Two hand latches, one on each side, hold the tray of a pool robot to its shell. When the robot is lifted full of water, each carries up to 65 N.

Datum: the hinge pin's axis; y outward, z up.
- The pin is 3 mm thick and sits between cheeks 50.6 mm apart, with 6.7 mm of free radius round it.
- The tray has a lip that hangs 1.4 mm down from the roof of a recess. Its flat underside is at z = -60, from y = -0.8 to 2.5, and 43 mm long. The recess ends at y = -4.8 and is open at the bottom.
- The shell's side follows an arc of 420 mm radius, furthest out at y = 9.4, z = -52. The latch should lie flush with it. The wall behind the latch lies 3.2 mm under the arc, and deeper in the recess.
- It swings open by 88°, clicks shut, stays shut by itself, and opens with one finger and no tool.
- Sun, chlorine, sand.
- 40,000 a year.

A latch that clicks has to bend at every opening and turn on a pin without grease: acetal, moulded in one piece with its hinge and hook. Sun and chlorine both attack acetal, so it must be a black, UV-stabilised copolymer; how long the loaded hook lasts in pool water is still to be tested.

The plate follows the shell's arc and is 3 mm thick, 50 mm wide at the hinge and narrower at the tip. Two knuckles, at its outer ends beside the cheeks, keep the pin's bending small. A hook 36 mm wide reaches under the lip. Its neck is 1.75 mm thick; 65 N at the lip's inner edge, 5.8 mm away, makes 21 MPa there.

A 0.8 mm bead near the hook's end sits behind the lip. To open, the plate bows until the bead dips about 0.75 mm and slips out; I estimate a pull of 23 N at the tip, to be tested. The finger reaches up behind the tip and pulls outward; the raised chevrons on the face only show where. The recess leaves it about 7 mm there, which is too little: a grown finger is about 12 mm thick, and only the end of its tip gets in. Below the hook, the tray's recess must go 6 mm deeper, which makes nearly 13 mm.

The mould opens toward the face, and slides form the pin's bore and free the bead.

The part in CadQuery (millimetres):

```python
"""Latch. A bowed plate with two knuckles and raised marks; the bead on its hook clicks behind the tray's lip."""

import math
import cadquery as cq

PIN_D = 3  # the hinge pin
LATCH_W = 50
LATCH_T = 3
LATCH_HINGE = (92, 102)  # (y, z) of the pin from the robot's middle and the ground. The places below are measured likewise; the part is built about the pin
BOW_Y, BOW_Z, BOW_R = 101.4, 50, 420  # the arc that the side follows at the latch
LATCH_TIP_W = 29
LATCH_TIP_Z = 15
LATCH_TIP_Y = 97
LATCH_TAPER_Z = 33
KNUCKLE_W = 3.5
LIP_Z = 42
HOOK_Y = 88.2
HOOK_W = 36
HOOK_T = 1.75
CATCH = 0.8

y0, z0 = LATCH_HINGE
half, top = LATCH_W / 2, LIP_Z - 0.05 - z0


def bow_y(z):
    return BOW_Y - BOW_R + math.sqrt(BOW_R ** 2 - (z - BOW_Z) ** 2)


def latch_section(outer, inner):
    """The bowed plate, between two distances from its face."""
    def line(d):
        return [(bow_y(z) - y0 + d, z - z0) for z in (z0, (z0 + BOW_Z) / 2, BOW_Z)] + [
            (BOW_Y - (BOW_Y - LATCH_TIP_Y) / 4 - y0 + d, (BOW_Z + LATCH_TIP_Z) / 2 - z0),
            (LATCH_TIP_Y - y0 + d, LATCH_TIP_Z - z0),
        ]

    a, b = line(outer), line(inner)
    return (
        cq.Workplane("YZ", origin=(-half, 0, 0))
        .moveTo(*a[0])
        .threePointArc(a[1], a[2])
        .threePointArc(a[3], a[4])
        .lineTo(*b[4])
        .threePointArc(b[3], b[2])
        .threePointArc(b[1], b[0])
        .close()
        .extrude(LATCH_W)
    )


def mark(points):
    """A shape drawn in (x, z), extruded outward through the plate."""
    return cq.Workplane("XZ").polyline(points).close().extrude(-15)


def chevron(half, low, high, t=1.3):
    knee = half - (high - low) * 0.62
    return mark([(-half, high), (-knee, low), (knee, low), (half, high), (half - t * 1.2, high), (knee - t * 0.6, low + t), (t * 0.6 - knee, low + t), (t * 1.2 - half, high)])


latch = latch_section(0, -LATCH_T)
r = bow_y(z0) - y0
latch = latch.union(
    cq.Workplane("YZ", origin=(-half, 0, 0))
    .circle(r)
    .circle(r - LATCH_T)
    .extrude(LATCH_W)
    .intersect(cq.Workplane("XY").box(LATCH_W, 9, 10, centered=(True, False, False)).translate((0, 1, 0)))
)

knuckle = (
    cq.Workplane("YZ")
    .circle(r)
    .extrude(half)
    .union(cq.Workplane("XY").box(half, r - 1, r, centered=False).translate((0, 0, -r)))
    .intersect(
        cq.Workplane("XY", origin=(0, 0, -10))
        .polyline([(half - KNUCKLE_W + 0.2, -r - 1), (half + 1, -r - 1), (half + 1, r + 1), (half - KNUCKLE_W, r + 1)])
        .close()
        .extrude(20)
    )
)
latch = latch.union(knuckle).union(knuckle.mirror("YZ"))

side_view = [(half, 12), (half, LATCH_TAPER_Z - z0), (LATCH_TIP_W / 2, LATCH_TIP_Z - z0)]
corners = [(-x, z) for x, z in side_view] + side_view[::-1]
profile = cq.Sketch().polygon([*corners, corners[0]]).vertices().fillet(3)
latch = latch.intersect(cq.Workplane("XZ", origin=(0, 10, 0)).placeSketch(profile).extrude(20, taper=0.6))
latch = latch.cut(cq.Workplane("YZ", origin=(-half, 0, 0)).circle((PIN_D + 0.2) / 2).extrude(LATCH_W))

tip = HOOK_Y - y0
back = bow_y(LIP_Z) - LATCH_T - y0 - 0.15
hook = [(back + 1, top + 1), (back - 0.8, top), (tip + 2.95, top), (tip + 1.55, top + CATCH), (tip + 1.1, top + CATCH), (tip, top + 0.1), (tip, top - 1), (back - 1.2, top - HOOK_T), (back + 1, top - HOOK_T - 2.2)]
latch = latch.union(
    cq.Workplane("YZ", origin=(-half, 0, 0))
    .polyline(hook)
    .close()
    .extrude(LATCH_W)
    .intersect(
        cq.Workplane("XY", origin=(0, 0, top - 5))
        .polyline([(-HOOK_W / 2, 9), (1 - HOOK_W / 2, tip - 1), (HOOK_W / 2 - 1, tip - 1), (HOOK_W / 2, 9)])
        .close()
        .extrude(8)
    )
)

grips = [
    chevron(21, 22 - z0, 36.5 - z0),
    chevron(17, 27 - z0, 39 - z0),
    chevron(12.5, 31.5 - z0, 41.5 - z0),
    mark([(-18, 60 - z0), (18, 60 - z0), (18, 61.3 - z0), (-18, 61.3 - z0)]).edges("|Y").fillet(0.5),
]
for grip in grips:
    latch = latch.union(grip.intersect(latch_section(0.7, -1)))
arrow = mark([(-16.5, 58.5 - z0), (0, 42.5 - z0), (16.5, 58.5 - z0)]).edges("|Y").fillet(0.5)
latch = latch.union(arrow.intersect(latch_section(0.25, -1)))

result = latch
```
